In a 400 V servo motor, each of the stator's twelve slots needs insulation between its coils and the steel, at winding temperatures up to 130 °C. The slot runs from 37 to 49 mm from the motor's axis, widens from 9.0 to 15.4 with corners of R1 at the bottom, and opens to the bore through a 2.5 mouth; the stack is 50 long, and wire that leaves the slot must stay at least 3 mm from the stack's end faces. After winding, a 7.8 wide strip closes the slot from inside. That makes 240,000 liners a year.

A flat blank folded to the slot's shape lines it in one piece, so I cut it from 0.25 mm NMN, polyester film between aramid papers, on a steel-rule die and fold it hot.

It is 58 long and stands 4 beyond each end of the stack, against the 3 asked for. Outside it follows the slot with 0.03 of play, so that it slides in and takes little room from the copper.

Its two lips turn in under the tooth tips, each about 3 wide, and leave a 3 mm opening. That is wider than the slot's own mouth, so the liner's edges stay clear of the wire as it goes in. The closing strip then overlaps both lips by more than 2 mm, and no coil sees bare steel.

The model, in FreeCAD:

```python
"""Slot liner."""

import math
import FreeCAD as App
import Part
from FreeCAD import Vector

SLOTS, SHEET, SHEETS = 12, 0.5, 100
STACK_L = SHEET * SHEETS
TOOTH = 10.5
SLOT_TOP = 37
SLOT_BOTTOM = 49
SLOT_R = 1
OVERHANG = 4
LINER_T = 0.25
LINER_PLAY = 0.03
LINER_MOUTH = 3
LINER_LIP_R = 0.3
WEDGE_AT = SLOT_TOP + LINER_PLAY + LINER_T
LINER_L = STACK_L + 2 * OVERHANG
SLOT_ANGLE = 360 / SLOTS


def tan(degrees):
    return math.tan(math.radians(degrees))


def polar(radius, degrees):
    return radius * math.cos(math.radians(degrees)), radius * math.sin(math.radians(degrees))


def outline(corners):
    """A face through corners (x, y) or (x, y, radius)."""
    points = [Vector(c[0], c[1], 0) for c in corners]
    bends = []
    for i, corner in enumerate(corners):
        point = points[i]
        if len(corner) > 2 and corner[2]:
            radius = corner[2]
            back = (points[i - 1] - point).normalize()
            ahead = (points[(i + 1) % len(points)] - point).normalize()
            half_angle = back.getAngle(ahead) / 2
            length = radius / math.tan(half_angle)
            middle = point + (back + ahead).normalize() * (radius / math.sin(half_angle) - radius)
            bends.append((point + back * length, middle, point + ahead * length))
        else:
            bends.append((point,))
    edges = []
    for bend, following in zip(bends, bends[1:] + bends[:1]):
        if len(bend) == 3:
            edges.append(Part.Arc(*bend).toShape())
        edges.append(Part.LineSegment(bend[-1], following[0]).toShape())
    return Part.Face(Part.Wire(edges))


def slot_half(radius):
    """Half a slot's width, that far from the axis along its middle."""
    return radius * tan(SLOT_ANGLE / 2) - TOOTH / 2 / polar(1, SLOT_ANGLE / 2)[0]


def liner_corners(depth):
    """The liner's face that lies depth inside the slot's walls; its lips turn in under the tooth tips, and the wedge overlaps them."""
    half = lambda radius: slot_half(radius) - depth / polar(1, SLOT_ANGLE / 2)[0]
    top, bottom = SLOT_TOP + depth, SLOT_BOTTOM - depth
    side = [(top, LINER_MOUTH / 2), (top, half(top), LINER_LIP_R + WEDGE_AT - top), (bottom, half(bottom), SLOT_R - depth)]
    return [(x, -y, *r) for x, y, *r in side] + side[::-1]


profile = outline(liner_corners(LINER_PLAY) + liner_corners(LINER_PLAY + LINER_T)[::-1])

result = profile.extrude(Vector(0, 0, LINER_L))
Part.show(result)
```
